A sheet-metal hood covers the electronics behind a robot's column. Four clips hold its side walls down, and the hood must lift off once screws on its outside are removed.

Datum: the line where the deck's surface (z = 0) meets the inner face of the hood's wall (x = 0, the inside being −x).
- Below: a post with an M5 thread, its axis vertical at x = −18.
- Beside: the wall, 2 mm aluminium, with a 4.5 mm hole for an M4 screw at z = 20.
- The clip stays on the deck when the hood is off, and nobody can hold a nut inside.
- A helper may push the hood sideways with 200 N, which two clips share.
- Indoors; quantity 400 a year.

An angle bracket answers this: one leg under the post's screw, one against the wall. It is laser-cut from 4 mm S235, 20 mm wide, bent once and zinc-plated.

The foot is 26 mm long with a 5.5 mm hole at 18 mm. The M5 button head is 9.5 mm across and ends 5 mm before the bend begins, so it sits flat. The upright is 28 mm high with an M4 thread at 20 mm. The thread is in the clip itself, with nearly six turns, so the hood's screw needs no nut behind it.

The weakest section is the foot at its hole. With 100 N at the upper screw, 100 × 20 / ((20 − 5.5) × 4² / 6) = 52 MPa, against a yield of 235.

The clip is symmetrical across its width and fits all four places.

The part in OpenSCAD (millimetres):

```openscad
// Hood clip.

$fn = 96;

CLEAR_5 = 5.5;
CLIP_T = 4;
CLIP_R = CLIP_T;  // inner radius of the bend
CLIP_W = 20;
CLIP_FOOT = -18;
CLIP_EYE = 20;
EYE_D = 4;
eps = 0.1;

// A quarter turn about the centre of the bend, from the foot up to the eye.
function bend(r, steps = $fn / 4) =
    let (c = CLIP_R + CLIP_T)
    [for (k = [0 : steps])
        let (a = -90 + 90 * k / steps)
        [-c + r * cos(a), c + r * sin(a)]];

function reversed(points) = [for (k = [len(points) - 1 : -1 : 0]) points[k]];

// The section of the bent sheet.
module strip() {
    polygon(concat(
        [[CLIP_FOOT - 8, 0]],
        bend(CLIP_R + CLIP_T),
        [[0, CLIP_EYE + 8], [-CLIP_T, CLIP_EYE + 8]],
        reversed(bend(CLIP_R)),
        [[CLIP_FOOT - 8, CLIP_T]]
    ));
}

difference() {
    rotate([90, 0, 0])
        linear_extrude(CLIP_W, center = true)
            strip();

    // Screw hole in the foot
    translate([CLIP_FOOT, 0, -eps])
        cylinder(d = CLEAR_5, h = CLIP_T + 2 * eps);

    // Eye in the upright
    translate([-CLIP_T - eps, 0, CLIP_EYE])
        rotate([0, 90, 0])
            cylinder(d = EYE_D, h = CLIP_T + 2 * eps);
}
```
